This part carries the drive that nods a robot's head. We need 100 a year, for dry indoor use.

Datum: a point on the nodding axis; x along the axis, z up, mm.

- **Drive:** 60 diameter, its rear face at x = −26. Four M2.5 screws enter that face on a 55 circle, at 45° to the vertical. A brake and circuit board, 46 across, stand out 12 behind it.
- **Turntable below:** flat top at z = −67, with two 4.5 holes at x = −28.5, y = ±16, for screws from underneath.
- **Cover above:** rests on this part at z = 34, with two 3.4 holes at x = −28.5, y = ±7.
- **Cable:** a 5 mm bundle crosses the part at y = 0, z = −45.
- **Room:** a 50 radius dome about the datum, continued downwards as a 50 radius cylinder.

The drive's peak torque is 37 N m about x. The head weighs about 3 kg.

The drive's torque acts about x, so an upright plate in the y–z plane takes it edgewise. I mill it 9 mm thick from 6061-T6 plate.

The foot is 52 mm wide. With the two threads taken out, 37 N m gives about 10 MPa there. The thickness is set by the M4 threads that enter the foot's edge, which keep 2.5 mm of metal on each side.

Round the axis the plate widens to 68 mm. A 60.05 mm seat, 2 mm deep, centres the drive, and a 48 mm bore lets its brake and board through. The four M2.5 heads sink into 5 mm counterbores, 3 mm deep, so they don't stand out behind. The top corners are cut off at 45° to stay inside the dome.

Two M3 threads in the top edge hold the cover. A 10 mm hole at z = −45 takes a grommet for the cable.

CAD program (build123d, mm):

```python
"""Neck post."""

import math
from collections import namedtuple
from types import SimpleNamespace
from build123d import *

YAW_H, PITCH_H = 494, 569  # heights from one level: the face that the turntable sits on, and the nodding axis
CUT = Mode.SUBTRACT


def outline(points, plane=Plane.XY):
    """A sketch through (u, v) corners; a third number rounds that corner."""
    with BuildSketch(plane, mode=Mode.PRIVATE) as sketch:
        with BuildLine():
            Polyline([p[:2] for p in points], close=True)
        make_face()
        for u, v, r in (p for p in points if len(p) > 2):
            fillet(sketch.vertices().sort_by_distance((u, v, 0))[0], r)
    return sketch.sketch


def prism(points, plane, start, end, mode=Mode.ADD):
    """An outline extruded between two offsets of its plane."""
    extrude(outline(points, plane.offset(start)), amount=end - start, dir=plane.z_dir, mode=mode)


def turned(points, mode=Mode.ADD, at=Location()):
    """A profile of (diameter, z) corners revolved about z; a third number chamfers that corner."""
    corners = []
    for before, (d, z, *edge), after in zip([points[-1], *points], points, [*points[1:], points[0]]):
        here = Vector(d / 2, z)
        corners += [here + (Vector(p[0] / 2, p[1]) - here).normalized() * edge[0] for p in (before, after)] if edge else [here]
    revolve(outline([(c.X, c.Y) for c in corners], Plane(at * Plane.XZ.location)), Axis(at), mode=mode)


def rod(d, start, end, at=Location(), mode=Mode.ADD):
    with Locations(at * Pos(0, 0, (start + end) / 2)):
        Cylinder(d / 2, abs(end - start), mode=mode)


def seat(d, mouth, floor, at=Location(), lead=0.5):
    """A bore with a lead-in chamfer at its mouth."""
    way = math.copysign(lead, floor - mouth)
    turned([(0, mouth), (d + 2 * lead, mouth), (d, mouth + way), (d, floor), (0, floor)], CUT, at)


AGAINST_X = Rot(0, -90, 0)
DOWN = Rot(180, 0, 0)
SIDE = Plane.YZ
SLIP = 0.05
Screws = namedtuple("Screws", "head d length grip places")
Dowels = namedtuple("Dowels", "d length sunk places")  # a place lies on the face that the pin is pressed into, its z pointing out
THREAD_PITCH = {2: 0.4, 2.5: 0.45, 3: 0.5, 4: 0.7, 5: 0.8, 6: 1, 8: 1.25, 10: 1.5, 12: 1.75}
CLEARANCE = {2: 2.4, 2.2: 2.6, 2.5: 2.9, 2.9: 3.4, 3: 3.4, 4: 4.5, 5: 5.5, 6: 6.6, 8: 9, 10: 11}
COUNTERBORE = {2: 4.4, 2.2: 4.8, 2.5: 5, 2.9: 6.2, 3: 6, 4: 8, 5: 9.5, 6: 11, 8: 14, 10: 17}
SUNK_HEAD = 2.24  # ISO 10642, times the thread


def circle_of(count, d, at=Location(), start=0):
    return [at * Rot(0, 0, start + 360 * k / count) * Pos(d / 2, 0, 0) for k in range(count)]


def spots(points, z=0, at=Location(), turn=Location()):
    return [at * Pos(u, v, z) * turn for u, v in points]


def grid(us, vs):
    return [(u, v) for u in us for v in vs]


def both(v):
    return -v, v


def drill(places, profile):
    """One stepped hole of (diameter, z) corners at each place."""
    with BuildPart(mode=Mode.PRIVATE) as tool:
        turned([(0, profile[0][1]), *profile, *([(0, profile[-1][1])] if profile[-1][0] else [])])
    with Locations(*places):
        add(tool.part, mode=CUT)


def holes(places, d, depth):
    drill(places, [(d, 0), (d, -depth)])


def passes(screws, at=Location(), sink=0):
    """Clearance holes, with their countersinks, and counterbores `sink` high."""
    d, wide = CLEARANCE[screws.d], SUNK_HEAD * screws.d + 0.1
    if screws.head == "Sunk":
        head = [(round(wide + 0.05, 1), sink), (round(wide + 0.05, 1), (round(wide + 0.05, 1) - wide) / 2 + 0.05)] if sink else [(wide + 0.1, 0.1)]
        profile = [*head, (d, 0.05 - (wide - d) / 2)]
    else:
        profile = [(COUNTERBORE[screws.d], sink), (COUNTERBORE[screws.d], 0), (d, 0)] if sink else [(d, 0)]
    drill([at * p for p in screws.places], [*profile, (d, -screws.grip)])


def tapped(places, d, depth):
    """Blind threads, with the tap drill's run-on and point."""
    core, floor = d - THREAD_PITCH[d], depth + 2 * THREAD_PITCH[d]
    drill(places, [(d, 0), (d, -depth), (core, -depth), (core, -floor), (0, -floor - 0.18 * core)])


def mouths(screws, at=Location()):
    return [at * p * Pos(0, 0, -screws.grip) for p in screws.places]


def taps(screws, at=Location(), through=0):
    """The threads that these screws go into; pilot holes for tapping screws."""
    if screws.head == "Tapping":
        holes(mouths(screws, at), round(0.79 * screws.d, 1), through or screws.length - screws.grip + 1.5)
    elif through:
        holes(mouths(screws, at), screws.d, through)
    else:
        tapped(mouths(screws, at), screws.d, screws.length - screws.grip + 2 * THREAD_PITCH[screws.d])


PILOT = 1
FLANGE = 3.5
ARM_CORE = SimpleNamespace(name="Arm", tube=12, tube_bore=10, tube_head=13, shaft_bore=13, wave=18, front=(20, 27, 4), rear=(17, 23, 4), lip=0.8, seal=(16, 3),
                           brake_name="Arm brake", brake=(46, 9), holds=0.32, hub=16, fit=0.04, brake_circle=41, brake_screw=(2, 16), rings=(19, 23, 28), post=1.7, board=(46, 1.2), lead=(3, 21))
RING_T = 3
RING_GAP = 1.4
DOWEL_ANGLE = 135


def joint_size(**sizes):
    s = SimpleNamespace(**sizes)
    core = s.core
    s.spline_z = s.ring + s.cup
    s.housing_z = s.spline_z + s.spline
    s.stack_z = s.housing_z + core.front[2] + 1 + s.winding
    s.shield_z = s.stack_z + s.stack + s.winding + 0.7
    s.rear = s.shield_z + core.lip + core.rear[2]
    s.board_z = s.rear + core.brake[1] + core.post
    s.ring_z = s.board_z - RING_GAP
    s.shaft_end = s.ring_z - RING_T - 0.3
    count, d, length, engaged = s.stack_screw
    s.stack_screws = Screws("Cap", d, length, length - engaged, [p * DOWN for p in circle_of(count, s.circle, Pos(0, 0, s.housing_z + engaged - length), 15)])
    count, d, length = s.boss_screw
    s.boss_screws = Screws("Cap", d, length, s.boss[1], circle_of(count, s.boss_circle, Pos(0, 0, s.ring + s.boss[1])))
    s.board_screws = Screws("Cap", *core.brake_screw, s.board_z + core.board[1] - s.rear, circle_of(3, core.brake_circle, Pos(0, 0, s.board_z + core.board[1])))
    s.out_holes = [p * DOWN for p in circle_of(s.out[0], s.out[2], start=180 / s.out[0] * (s.out[0] == 8))]
    s.mount_holes = circle_of(s.mount[0], s.mount[2], Pos(0, 0, s.rear - FLANGE), s.mount[3])
    s.dowels = Dowels(*s.dowel, [Rot(0, 0, a) * Pos(s.out[2] / 2, 0, 0) * DOWN for a in both(DOWEL_ANGLE)])
    return s


SIZE_17 = joint_size(name="17", core=ARM_CORE, od=60, ring=9, face=42, out=(12, 3, 32), cup=6.5, spline=6, pitch=43.2, pilot=49, boss=(27, 2.5), boss_circle=20, boss_screw=(8, 3, 8),
                     circle=55, stack_screw=(8, 2.5, 20, 5), stator=50, stack=8, winding=4, air=35, rotor=26, mount=(8, 2.5, 55, 0),
                     dowel=(2, 6, 3.5), ratio=120, rated=19.5, peak=37, gear="short cup hollow component set 17, 27 N m on average", motor="50 x 8, bore 26, 48 V, 0.25 N m", grams=(70, 60, 52, 12, 30, 83, 32))


def mount_screws(size, head, length, lip, keep=slice(None)):
    """The screws that draw a module against a link's lip, through its end shield."""
    return Screws(head, size.mount[1], length, lip + FLANGE, [p * Pos(0, 0, lip + FLANGE) for p in size.mount_holes[keep]])


BOARD_ROOM = 48  # the bore round a module's brake and board
NECK_FLOOR = YAW_H - PITCH_H
NECK_PLATE_T = 8
PITCH_FACE = 22
POST_T = 9
POST_R = 34
PITCH_AT = Pos(PITCH_FACE, 0, 0) * AGAINST_X
POST_X, POST_CABLE_H = PITCH_FACE - SIZE_17.rear + 2 - POST_T, 45
PITCH_MOUNT = mount_screws(SIZE_17, "Cap", 12, 4, slice(1, None, 2))
POST_SCREWS = Screws("Sunk", 4, 16, NECK_PLATE_T + PILOT, spots(grid([POST_X + POST_T / 2], both(16)), NECK_FLOOR - PILOT, turn=DOWN))
SLEEVE_SCREWS = Screws("Cap", 3, 10, 4, spots(grid([POST_X + POST_T / 2], both(7)), POST_R + 4))

foot = NECK_FLOOR + NECK_PLATE_T
with BuildPart() as post:
    prism([(-26, foot), (26, foot), (26, -38, 10), (POST_R, -18, 20), (POST_R, 15, 20), (15, POST_R, 8), (-15, POST_R, 8), (-POST_R, 15, 20), (-POST_R, -18, 20), (-26, -38, 10)], SIDE, POST_X, POST_X + POST_T)
    seat(SIZE_17.od + SLIP, SIZE_17.rear - 2, SIZE_17.rear, PITCH_AT)
    rod(BOARD_ROOM, 0, 70, PITCH_AT, CUT)
    rod(10, 0, 70, Pos(0, 0, -POST_CABLE_H) * PITCH_AT, CUT)
    passes(PITCH_MOUNT, PITCH_AT, sink=4)
    taps(POST_SCREWS)
    taps(SLEEVE_SCREWS, through=12)

result = post.part
```
